Each shoulder of a white toy robot ends in a flat that needs a black, rounded cover.
- The flat faces outward and leans back 18° from the vertical. It is about 23 mm wide and taller than that; the cover should span its width.
- In its middle is a 4.0 mm hole. This runs horizontally, so 18° off square to the flat, and is open to the hollow arm about 1.9 mm in.
- Nothing else limits the room outward, but the arm should not grow much wider.
- A child may pull at it with 90 N, and it must not come off.
- Indoors, with knocks from falls.
- Two per robot, 200,000 a year, the same piece left and right.

The hole is not square to the flat, so either the peg or the disc has to lean. I keep the peg straight in the mould and lean the disc by 18°; the parting follows the rim. One piece then fits both arms.

The flat measures 23.4 mm at its widest, where a 22.5 mm disc would fall 0.9 mm short. The disc is therefore 24 mm across, and leaves a little white above and below, as the flat is taller. It domes from a 0.6 mm edge to 3.2 mm in the middle. The underside is hollowed, so the wall stays near 1.6 mm and the glossy face does not sink round the peg. Over a solid peg it would, for that is about two and a half times as thick as the wall. So the peg has a blind core from its tip, 2 mm wide and 4.5 mm deep; the 1 mm of wall left round it carries 90 N at about 10 MPa, which ABS bears easily. A flat ring at the edge sits on the arm.

The peg is 3.94 mm thick and 3 mm long, so it reaches right through the wall, with 0.06 mm left for glue. Its bond of some 23 mm² carries 90 N at about 4 MPa, before the ring's own glue is counted. Injection-moulded black ABS needs no paint and glues well to the arm.

CAD program (CadQuery, mm):

```python
"""Shoulder cap."""

import math
import cadquery as cq

LEAD_IN = 0.3
CAP_TILT = 18
CAP_D = 24
CAP_PEG = 4
GLUE = 0.06


def peg(top, d, length):
    """A peg with a lead-in at its tip."""
    return cq.Workplane("XY", origin=(0, 0, top)).circle(d / 2).extrude(-length).faces("<Z").chamfer(LEAD_IN)


def make_shoulder_cap():
    """It leans on the shoulder, and its peg lies along z."""
    r, lean = CAP_D / 2, ((0, 0, 0), (1, 0, 0), -CAP_TILT)
    cap = domed(r, 0.6, 3.2, [(r, 0), (r - 2.6, 0), (6, 1), (3.5, 1.6), (0, 1.6)]).revolve(360, (0, 0), (0, 1)).rotate(*lean)
    below = cq.Workplane("XY", origin=(0, 0, 2.2)).circle(r).extrude(-10).rotate(*lean)
    core = cq.Workplane("XY", origin=(0, 0, -3.5)).circle(1).extrude(5, taper=0.5)
    cap = cap.union(peg(3, CAP_PEG - GLUE, 6).intersect(below))
    return cap.cut(core)  # the peg's core, so that the face does not sink over it


def dome(r, rim, crown, steps=6):
    """Points of a shallow arc, from the axis at crown out to radius r at rim."""
    big = (r * r + (crown - rim) ** 2) / (2 * (crown - rim))
    return [(r * k / steps, crown - big + math.sqrt(big * big - (r * k / steps) ** 2)) for k in range(steps + 1)]


def domed(r, rim, crown, rest):
    """A sketch to revolve: a shallow arc, and the points that lead from its rim back to the axis."""
    start, middle, end = dome(r, rim, crown, 2)
    return cq.Workplane("XZ").moveTo(*start).threePointArc(middle, end).polyline(rest, includeCurrent=True).close()


result = make_shoulder_cap()
```
